- Closes a toy quadcopter's underside; carries its Wi-Fi board and half the camera's bearings; floors the battery bay.
- Datum: mid-plane x=0, ground z=0, y toward the tail.
- Hull: 33 to 35 mm wide at z=5. Seam at z=14.7 from y=-25 to 15, at 18.9 ahead of that.
- Hull ledges, 1 mm thick, tops at z=15.8; inner edges at x=±11.45 (y=-24.8 to -20) and ±14.85 (y=-18 to 2.9).
- Bay opening: 32.2 mm wide, to y=39.6. The 28 mm wide pack slides in from the tail, underside at z=9.
- Board: 19 to 26 mm wide, y=-29 to 1, underside z=9.5, holes at (±10.2, -2), up to 1.7 W of heat.
- Camera: 4 mm trunnions with 4x1 O-rings, axis y=-43.7, z=18.9; bearings at |x|=10 to 12.2. The hull has the upper halves.
- Fitted by hand to the closed hull, removable. Mould without slides.
- 300,000 yearly.

Fitted by hand and removable, the cover clips on: six hooks reach over the hull's ledges. Each is 1.3 mm thick, 4.6 wide at its root and 9.9 long up to the barb, and bends 0.45 mm to pass, a strain of 3 x 1.3 x 0.45 / (2 x 9.9²) = 0.9%. ABS takes that. A window in the floor below each barb lets the mould's steel form its underside, so no slide is needed.

The rest is a moulded tray with 1 mm walls. Two bosses and two front rests hold the board at its height, over slots that let its heat out. Two cheeks run forward as the lower half of the camera's bearings, split through the axis, so that the head is simply laid in.

Inside the hull stand two upright leaves that click the front arms open; their feet, at z=15.6 and |x|=15.1 to 16.8, reach forward to y=-25.4. Higher side walls that followed the seam's step all the way up would reach back to y=-25.1 there, and run 0.3 mm into them. So the rear edge of these walls is cut back to y=-25.6 from z=15.4 up, which clears the feet by 0.2 mm. The price is a seam that stands up to 0.6 mm open at that spot.

Behind, a panel 32 mm wide forms the bay's floor at z=8.9, just under the pack. Its rear end drops 0.4 mm, so the incoming pack rides over the joint instead of catching on it.

CAD program (CadQuery, mm):

```python
"""Belly cover."""

import math
import cadquery as cq

WALL = 1.0
ROOF = 1.15
RIB = 1.2
DRAFT = 1.0
FINE_DRAFT = 0.6
SEAM = 0.1
PILOT_D = 1.1
BOSS_D = 3.1
BELLY_Z, KEEL_Z, SHOULDER_Z, FLOOR_Z, CHIN_Z = 5, 7.2, 8.4, 8.9, 33.9
KEEL_HALF, PANEL_HALF, PANEL_END, BELLY_END = 13, 16, 39.5, 15.3
HULL_LOW = [(16.4, -30.4), (16.7, -2.2), (17.5, 24), (16.4, 54.4)]
HULL_HIGH = [(18.9, -38), (19.7, -2.2), (18.5, 24), (17.1, 65.6)]
BELLY_SEAM_Z, BELLY_STEP_Y = 14.7, -25
GRILLE_PITCH = 3.3
HOOKS = [(10, -22.5, 13.9), (13.4, -12.5, 17.5), (13.4, -0.8, 17.5)]
HOOK_WIDE, HOOK_THICK, HOOK_BARB, CATCH_Z = 4.6, 1.3, 0.5, BELLY_SEAM_Z + SEAM + WALL
BARB_Z = CATCH_Z + SEAM
ANTENNA_HOLE, BLANK_Y = (13.4, 10.3), -15.5
CAMERA_Y = -43.7
CAMERA_Z = 18.9
HEAD_HALF = 9.7
TRUNNION_D = 4
CHEEK_R = 4.3
CHEEK_IN = 10
CHEEK_OUT = 12.2
TILT_CORD, TILT_SQUEEZED, TRUNNION_PLAY = 1, 0.75, 0.3
PACK_HALF = 14
PACK_FRONT = 3.5
WIFI_Z = 9.5
WIFI_SCREWS = [(10.2, -2), (-10.2, -2)]


def tan(degrees):
    return math.tan(math.radians(degrees))


def both(half):
    """A whole outline from its left half, which runs from front to back."""
    return [*half, *((-x, y) for x, y in reversed(half))]


def pair(shape):
    """The shape and its mirror image on the craft's right side."""
    return shape.mirror("YZ", union=True)


def oblong(x0, x1, y0, y1, radius=0):
    sketch = cq.Sketch().push([((x0 + x1) / 2, (y0 + y1) / 2)]).rect(x1 - x0, y1 - y0)
    return sketch.reset().vertices().fillet(radius) if radius else sketch


def outline(corners, z, grow=0):
    """The points at height z of anticlockwise corners (x, y), moved outward by grow."""
    spots, tips = [cq.Vector(x, y, z) for x, y in corners], []
    for k, spot in enumerate(spots):
        a, b = (spot - spots[k - 1]).normalized(), (spots[(k + 1) % len(spots)] - spot).normalized()
        tips.append(spot + cq.Vector(a.y + b.y, -a.x - b.x, 0) * (grow / (1 + a.dot(b))))
    return tips


def polygon_face(points):
    return cq.Face.makeFromWires(cq.Wire.makePolygon(points, close=True))


def blend(low, high):
    """The solid between two outlines with the same corners; sides that can be flat are flat."""
    faces = [polygon_face(low), polygon_face(high)]
    for k in range(len(low)):
        p, q, r, s = low[k - 1], low[k], high[k], high[k - 1]
        if abs((q - p).cross(s - p).normalized().dot(r - p)) < 1e-7:
            faces.append(polygon_face([p, q, r, s]))
        else:
            faces.append(cq.Face.makeRuledSurface(cq.Edge.makeLine(p, q), cq.Edge.makeLine(s, r)))
    return cq.Workplane(obj=cq.Solid.makeSolid(cq.Shell.makeShell(faces)))


def slab(sketch, z0, z1, draft=DRAFT):
    """A sketch drawn from z0 to z1, narrowing toward z1 by its draft."""
    solid = cq.Workplane("XY").placeSketch(sketch).extrude(abs(z1 - z0), taper=draft)
    return (solid if z1 > z0 else solid.mirror("XY")).translate((0, 0, z0))


def peg(at, diameter, z0, z1, draft=FINE_DRAFT):
    """A round boss or hole from z0 to z1, narrowing toward z1 by its draft."""
    r, high = diameter / 2, abs(z1 - z0)
    cone = cq.Solid.makeCone(r, r - high * tan(draft), high, cq.Vector(*at, z0), cq.Vector(0, 0, z1 - z0))
    return cq.Workplane(obj=cone)


def pilot(at, z0, z1):
    """The cored hole for a thread-forming screw that enters at z0."""
    return peg(at, PILOT_D + 0.03, z0, z1)


def across(profile):
    """A side view (y, z) drawn across the craft."""
    return cq.Workplane("YZ").polyline(profile).close().extrude(60, both=True)


def along(profile):
    """A front view (x, z) drawn along the craft."""
    return cq.Workplane("XZ").polyline(profile).close().extrude(90, both=True)


def hull(wall=0):
    return blend(outline(both(HULL_LOW), BELLY_Z, -wall), outline(both(HULL_HIGH), CHIN_Z + wall * ROOF / WALL, -wall))


def under_keel():
    return along(both([(KEEL_HALF, KEEL_Z), (PANEL_HALF + 1.5, SHOULDER_Z), (40, SHOULDER_Z), (40, -20)]))


def belly_zone():
    """What the belly cover takes of the hull."""
    side = [(-60, CAMERA_Z), (BELLY_STEP_Y - 0.6, CAMERA_Z), (BELLY_STEP_Y, BELLY_SEAM_Z), (BELLY_END - 0.4, BELLY_SEAM_Z), (BELLY_END + 0.3, BELLY_Z)]
    return across([*side, (BELLY_END + 0.5, -1), (-60, -1)])


def cheek():
    """The lower half of the left bearing of the camera."""
    front, low, high = CAMERA_Y - CHEEK_R - 1.5, CAMERA_Z - CHEEK_R, CAMERA_Z + CHEEK_R
    side = across([(front, low), (-30, low), (-30, high), (front, high)])
    side = side.edges("|X").edges("<Y").edges("<Z").fillet(CHEEK_R - 0.1)
    plate = slab(oblong(CHEEK_IN, CHEEK_OUT, -52, -29), CAMERA_Z, CAMERA_Z - 6)
    return plate.intersect(side).cut(hull(WALL / 2)).cut(trunnion_seat())


def trunnion_seat():
    """The left trunnion's bore, and the groove that squeezes its O-ring, so that the head keeps its angle"""
    start = cq.Workplane("YZ", origin=(HEAD_HALF - 0.5, CAMERA_Y, CAMERA_Z))
    bore = start.circle((TRUNNION_D + TRUNNION_PLAY) / 2).extrude(5)
    groove = start.circle(TRUNNION_D / 2 + TILT_SQUEEZED).extrude(2 * TILT_CORD, combine=False)
    return bore.union(groove)


def grille(y0, y1):
    """The seven shallow grooves under the battery; the outer two start on a slant."""
    grooves = []
    for k in range(-3, 4):
        a, b = k * GRILLE_PITCH - 1.2, k * GRILLE_PITCH + 1.2
        ya, yb = (y0 + 1.5 * max(abs(x) - 3 * GRILLE_PITCH + 1.2, 0) for x in (a, b))
        groove = cq.Sketch().polygon([(a, ya), (b, yb), (b, y1), (a, y1), (a, ya)]).vertices().fillet(0.3)
        grooves.append(slab(groove, KEEL_Z, KEEL_Z + 0.7, draft=5))
    return grooves


def hook_taper(y):
    return slab(oblong(0, 20, y - HOOK_WIDE / 2, y + HOOK_WIDE / 2), BELLY_Z + WALL, 20, draft=3)


def hook_windows():
    """The left windows through which the steel reaches the barbs."""
    grow = (WALL + 0.1) * tan(3)
    return [
        slab(oblong(x + HOOK_THICK - grow, out + grow, y - 2.9 - grow, y + 2.9 + grow), BELLY_Z - 0.1, BELLY_Z + WALL, draft=3)
        for x, y, out in HOOKS
    ]


def slot(x, y0, y1, wide, z=BELLY_Z):
    return cq.Workplane("XY", origin=(x, (y0 + y1) / 2, z - 0.1)).slot2D(y1 - y0, wide, 90).extrude(1.9)


def belly_vents():
    """The left vents of the belly."""
    return [
        *(slot(x, *ends, 1.7) for x in (1.35, 4.05) for ends in ((-26.3, -21), (-10, -2.5))),
        slot(6.75, -26.3, -16.6, 1.7),
        slot(6.75, -14.4, -2.5, 1.7),
        *(slot(11.9, y - 2.4, y + 2.4, 1.2) for y in (-15.2, -7.5, 2.8)),
        slab(oblong(7.2, 9.8, -11.4, -5), BELLY_Z - 0.1, BELLY_Z + 1.8, draft=0),
        cq.Workplane("XY", origin=(*ANTENNA_HOLE, BELLY_Z - 0.1)).circle(1.8 / 2).extrude(1.9),
    ]


def grille_vents():
    return [slot(k * GRILLE_PITCH, y - 2.5, y + 2.5, 1.3, KEEL_Z) for k in range(-2, 3) for y in (26, 34)]


def ribbon_notch():
    return slab(oblong(-4, 4, -37, -30), CAMERA_Z + 1, CAMERA_Z - 3.4, draft=3)


def pack_notch():
    return slab(oblong(-PACK_HALF - 0.4, PACK_HALF + 0.4, 10, 20), 20, FLOOR_Z)


def panel_ramp():
    """The end of the bay's floor falls below the shell's, so that the pack rides over it"""
    return across([(PANEL_END - 2.5, FLOOR_Z), (PANEL_END, FLOOR_Z - 0.4), (PANEL_END + 0.1, FLOOR_Z)])


def leaf_relief():
    """The room behind the higher side walls for the feet of the hull's two detent leaves"""
    y, z = BELLY_STEP_Y - 0.6, BELLY_SEAM_Z + 0.7
    return across([(y, z), (y + 1, z), (y + 1, z + 5), (y - 5 * tan(DRAFT), z + 5)])


def belly_body(wall=0):
    end = across([(-60, BELLY_Z + wall), (BELLY_END - 1.6 - wall, BELLY_Z + wall), (BELLY_END - 1.8 * wall, KEEL_Z), (BELLY_END - 1.4 * wall, 30), (-60, 30)])
    return hull(wall).intersect(end)


def make_belly_cover():
    floor, catch = BELLY_Z + WALL, BARB_Z
    belly = belly_body().intersect(belly_zone())
    belly = belly.cut(belly_body(WALL)).cut(pack_notch()).cut(leaf_relief())

    # Floor of the battery bay with its grille
    belly = belly.union(slab(oblong(-PANEL_HALF, PANEL_HALF, BELLY_END - 0.5, PANEL_END), FLOOR_Z, KEEL_Z).cut(under_keel()))
    for groove in grille(21, PANEL_END + 1):
        belly = belly.cut(groove)
    belly = belly.cut(panel_ramp())

    # Rails under the pack, and the seats of the Wi-Fi board
    rail = slab(oblong(6.5, 6.5 + RIB, PACK_FRONT, BELLY_END), floor, FLOOR_Z).intersect(belly_body(WALL / 2))
    seat = slab(oblong(7.9, 7.9 + RIB, -29, -26), floor, WIFI_Z)
    belly = belly.union(pair(rail)).union(pair(seat))
    for at in WIFI_SCREWS:
        belly = belly.union(peg(at, BOSS_D, floor, WIFI_Z)).cut(pilot(at, WIFI_Z, floor - 0.2))

    # Snap hooks with a lead-in
    for x, y, _ in HOOKS:
        back = x + HOOK_THICK
        side = [(x, floor), (back, floor), (back + 0.1, catch), (back + 0.1 + HOOK_BARB, catch), (back + 0.1 + HOOK_BARB, catch + 0.4), (back, catch + 2.2), (x + 0.15, catch + 2.2)]
        belly = belly.union(pair(along(side).intersect(hook_taper(y))))
    belly = belly.union(pair(cheek()))

    # Vents, windows, the blank of the second camera with its two ears, and the notch for the ribbon
    belly = belly.union(peg((0, BLANK_Y), 9.6, BELLY_Z, BELLY_Z - 0.3, 20))
    belly = belly.union(slab(oblong(-7.2, 7.2, BLANK_Y - 1, BLANK_Y + 1, 0.9), BELLY_Z, BELLY_Z - 0.3, draft=20))
    for opening in [*belly_vents(), *hook_windows()]:
        belly = belly.cut(pair(opening))
    for vent in grille_vents():
        belly = belly.cut(vent)
    return belly.cut(ribbon_notch())


result = make_belly_cover()
```
